Each robot has four motor controllers in sealed boxes, 120 a year, exposed to damp, hosing and shaking. From the middle of the box's mounting face, two M5 screws, set in thread sealant because their holes open into the box, come through the vehicle's wall at x 66, y ±11; the board, 124 × 96 mm, stands 11 mm up on four M3 screws at ±51 by ±33 mm, and sheds its heat through a soft pad, 90 mm square and 7 mm thick, that wants 1 mm of squeeze. Cables plug in at both short ends, through two M20 and six M16 fine-threaded sockets with 7 mm of thread, and a flat lid closes on a 3 mm foam gasket that seals when squeezed by a third.

Heat and sealing both favour one solid piece of aluminium. For 120 a year a die-casting tool isn't worth making, so the box is milled from 6061 block, 160 × 116 × 47 mm.

The floor is 5 mm thick. It spreads the heat, takes the M5 threads and leaves 6 mm under the board, which squeezes the pad by 1 mm. The end walls are 6 mm, to give the sockets thread; the long walls need only 3 mm.

Four sockets sit in each end, 32 mm up, above the board. Inside corners of 22 mm radius suit a large cutter and leave metal for the M4 lid screws. Round each lid screw a stop, 8 mm wide, stands 2 mm above the rim. The lid lands on these, so the gasket is always squeezed from 3 to 2 mm.

The model, in build123d:

```python
"""Control box. The lid bears on four stops, which squeeze its gasket by a third."""

from build123d import *

PITCH = {3: 0.5, 4: 0.7, 5: 0.8, 6: 1.0, 8: 1.25, 10: 1.5, 12: 1.75, 16: 2.0}
BOX = (160, 116, 47)
BOX_FLOOR = 5
BOARD_Z = 11
GASKET_SQUEEZED = 2
LID_STOP = 8
BOX_LID_SCREWS = [(x, y) for x in (-73, 73) for y in (-51, 51)]
BOARD_SCREWS = [(x, y) for x in (-51, 51) for y in (-33, 33)]
BOX_MOUNTS = ((66, -11), (66, 11))
PLUG_Z = 32
PORTS = [(-1, -39, 16), (-1, -14.5, 20), (-1, 14.5, 20), (-1, 39, 16), *[(1, y, 16) for y in (-34.5, -11.5, 11.5, 34.5)]]  # end, place and fine thread
STANDING = (Align.CENTER, Align.CENTER, Align.MIN)


def outline(corners, plane=Plane.XY):
    """A sketch through corners (u, v) or (u, v, radius)."""
    points = [c[:2] for c in corners]
    if sum(a[0] * b[1] - b[0] * a[1] for a, b in zip(points, points[1:] + points[:1])) < 0:
        points.reverse()
    with BuildSketch(plane) as sketch:
        Polygon(*points, align=None)
        for u, v, radius in (c for c in corners if len(c) == 3):
            fillet(sketch.vertices().sort_by_distance((u, v, 0))[0], radius)
    return sketch.sketch


def block(xs, ys, zs, radius=0, mode=Mode.ADD):
    """A block between two values on each axis, with rounded upright edges."""
    corners = [(xs[i], ys[j], radius)[:3 if radius else 2] for i, j in ((0, 0), (1, 0), (1, 1), (0, 1))]
    extrude(outline(corners, Plane.XY.offset(zs[0])), zs[1] - zs[0], mode=mode)


def boss(plane, spots, d, height, mode=Mode.ADD):
    """Cylinders that stand on a plane."""
    with Locations(plane), Locations(*spots):
        Cylinder(d / 2, height, align=STANDING, mode=mode)


def drill(plane, spots, d, depth, lead_in=0):
    """Holes that go down into a plane."""
    boss(plane.offset(-depth), spots, d, depth, Mode.SUBTRACT)
    if lead_in:
        with Locations(plane.offset(-lead_in)), Locations(*spots):
            Cone(d / 2, d / 2 + lead_in, lead_in, align=STANDING, mode=Mode.SUBTRACT)


def tap(plane, spots, d, depth):
    """Blind threads, each with its tapping hole three pitches deeper."""
    drill(plane, spots, round(d - PITCH[d] + 0.01, 1), depth + 3 * PITCH[d])
    drill(plane, spots, d, depth)


def top(z):
    return Plane.XY.offset(z)


def right(x):
    return Plane.YZ.offset(x)


def box_wall(floor, height):
    x, y = BOX[0] / 2, BOX[1] / 2
    block((-x, x), (-y, y), (0, height), 6)
    block((6 - x, x - 6), (3 - y, y - 3), (floor, height), 22, Mode.SUBTRACT)


rim = BOX[2] - GASKET_SQUEEZED
with BuildPart() as part:
    box_wall(BOX_FLOOR, rim)
    boss(top(rim), BOX_LID_SCREWS, LID_STOP, GASKET_SQUEEZED)
    boss(top(BOX_FLOOR), BOARD_SCREWS, 7, BOARD_Z - BOX_FLOOR)
    tap(top(BOARD_Z), BOARD_SCREWS, 3, 7.5)
    tap(top(BOX[2]), BOX_LID_SCREWS, 4, 10)
    drill(top(BOX_FLOOR), BOX_MOUNTS, 5, BOX_FLOOR)
    for end, y, d in PORTS:  # M16 x 1.5 and M20 x 1.5 panel sockets
        drill(right(BOX[0] / 2 if end > 0 else 0), [(y, PLUG_Z)], d, BOX[0] / 2)

result = part.part
```
